Two angular contact bearings sit in a 22 mm bore, flush with the face of a block, and carry the lead screw of a bench tester; this part keeps them in and their grease with them. From the screw's axis, the block has M3 threads at ±12.5 mm both ways, the turning inner ring is 12.5 mm across and the shaft 12 mm, and the outer ring's face spans 18.8 to 21.4 mm in diameter. Room ends 20.5 mm to either side at rubber stops, 22 mm above and below at the block's edges, and 12 mm ahead at the carriage; should the home switch fail, the motor stalls against those stops and the bearings push outward with 1,500 N. Yearly number: 300.

In a normal pull the screw presses the bearings into the block, so the cap is hardly loaded. It is a flat 3 mm plate of 304, laser-cut and tumbled, which needs no coating against rust.

The 14 mm bore clears the turning inner ring by 0.75 mm all round. It still covers part of the gap between the rings, which holds the grease back. The plate is 36 mm square: that surrounds the four 3.4 mm screw holes and stays 2.5 mm clear of the rubber stops. With its screw heads it stands 6 mm proud, against the 12 mm available.

The stall sets the thickness. Half the load bends the middle with 750 × (12.5 − 6.4) = 4.6 N·m. A 2 mm plate has only 22 × 2² / 6 = 14.7 mm³ against that and would reach about 310 MPa, 1.5 times the 210 MPa at which annealed 304 yields: a failed home switch could cost a cap. On the 22 × 3² / 6 = 33 mm³ of the 3 mm plate the stress is about 140 MPa, two thirds of the yield. The stall has to be tested with this plate.

CAD program (OpenSCAD, mm):

```openscad
// Bearing cap.

$fn = 96;

clear_m3 = 3.4;  // ISO 273 medium
plate_t = 3;  // 2 would stay bent after a stall against the stops
cap_w = 36;
cap_r = 4;
cap_bore = 14;  // its narrow bore keeps the grease in
cap_screws = 25;

eps = 0.01;

module rounded_square(w, r) {
    offset(r = r)
        square(w - 2 * r, center = true);
}

module corners(a, b) {
    for (i = [-1, 1], j = [-1, 1])
        translate([i * a / 2, j * b / 2])
            children();
}

module cap() {
    difference() {
        linear_extrude(height = plate_t)
            rounded_square(cap_w, cap_r);

        translate([0, 0, -eps])
            cylinder(d = cap_bore, h = plate_t + 2 * eps);

        corners(cap_screws, cap_screws)
            translate([0, 0, -eps])
                cylinder(d = clear_m3, h = plate_t + 2 * eps);
    }
}

cap();
```
